- Closes the end of a box-section arm round its last hinge, against rock splinters, dust and water.
- Datum: the hinge axis.
- The arm's two side plates have outer faces 200 mm apart. They end in a 72 mm radius about the axis, which runs into straight edges 1 degree and 8.8 degrees off the arm's line.
- The arm's flanges, 220 mm wide and 12.7 mm thick, lie on those edges and stop 30 mm short of the axis. This part carries on from both.
- A boss of 114 mm diameter fills the middle.
- A hammer bracket swings round the tip; keep within 150 mm of the axis.
- The hinge forces go through boss and side plates, not through this part.
- 40 a year.

The part closes and shields the tip but carries little load, so it can be thinner than the flanges it continues. I use 7.9 mm S355, laser-cut to a strip about 300 mm long and rolled. The inside radius of 72 mm is then nine times the thickness; in 12.7 mm plate it would be under six, and harder to roll.

The strip is 220 mm wide like the flanges. That leaves a 10 mm ledge outside each side plate for the fillet weld. It turns through 170 degrees and ends in straight tails of 31 and 41 mm, which meet the flanges on the flat rather than on the curve.

The outside lies 80 mm from the axis round the bend and 90 mm at the end of the longer tail, well clear of the bracket. The free edges are broken by 0.5 mm for the paint.

CAD program (CadQuery, mm):

```python
"""Arm tip wrap.

The origin is the hinge at the arm's other end, with X along the arm; the axis of the tip's hinge is parallel to Z, at x = ARM_L, y = 0.
"""

import math
import cadquery as cq

ARM_L = 2300
T8 = 7.94
EDGE_BREAK = 0.5  # ground at 45 degrees off the free cut edges of the large plates before they are painted, where small ones are tumbled
ARM_W = 220
ARM_HEEL = (10, 140, 250)
ARM_TIP = (ARM_L, 0, 72)
ARM_CREST = (-120, 340, 105)
TIP_SEAM = 2270
TIP_WRAP_T = T8


def run(a, b):
    """The two ends of the belt's straight from circle a to circle b."""
    dx, dy = b[0] - a[0], b[1] - a[1]
    heading = math.atan2(dy, dx) - math.asin((b[2] - a[2]) / math.hypot(dx, dy))
    out_x, out_y = math.sin(heading), -math.cos(heading)
    return tuple((x + out_x * r, y + out_y * r) for x, y, r in (a, b))


def grown(circles, t):
    return [(x, y, r + t) for x, y, r in circles]


def on_run(a, b, x):
    """The corner at x on the straight from a to b."""
    p, q = run(a, b)
    return x, p[1] + (q[1] - p[1]) * (x - p[0]) / (q[0] - p[0]), 0


ARM_INNER = (ARM_HEEL, ARM_TIP)
ARM_OUTER = (ARM_TIP, ARM_CREST)

inner = [on_run(*ARM_INNER, TIP_SEAM), ARM_TIP, on_run(*ARM_OUTER, TIP_SEAM)]
outer = grown(inner, TIP_WRAP_T)

in_1, in_2 = run(*inner[:2])
in_3, in_4 = run(*inner[1:])
out_1, out_2 = run(*outer[:2])
out_3, out_4 = run(*outer[1:])

result = (
    cq.Workplane("XY")
    .workplane(offset=-ARM_W / 2)
    .moveTo(*out_1)
    .lineTo(*out_2)
    .threePointArc((ARM_L + outer[1][2], 0), out_3)
    .lineTo(*out_4)
    .lineTo(*in_4)
    .lineTo(*in_3)
    .threePointArc((ARM_L + inner[1][2], 0), in_2)
    .lineTo(*in_1)
    .close()
    .extrude(ARM_W)
    # The edges that run along the rolled strip
    .faces("|Z")
    .edges()
    .filter(lambda e: not math.isclose(e.Length(), TIP_WRAP_T, abs_tol=0.01))
    .chamfer(EDGE_BREAK)
)
```
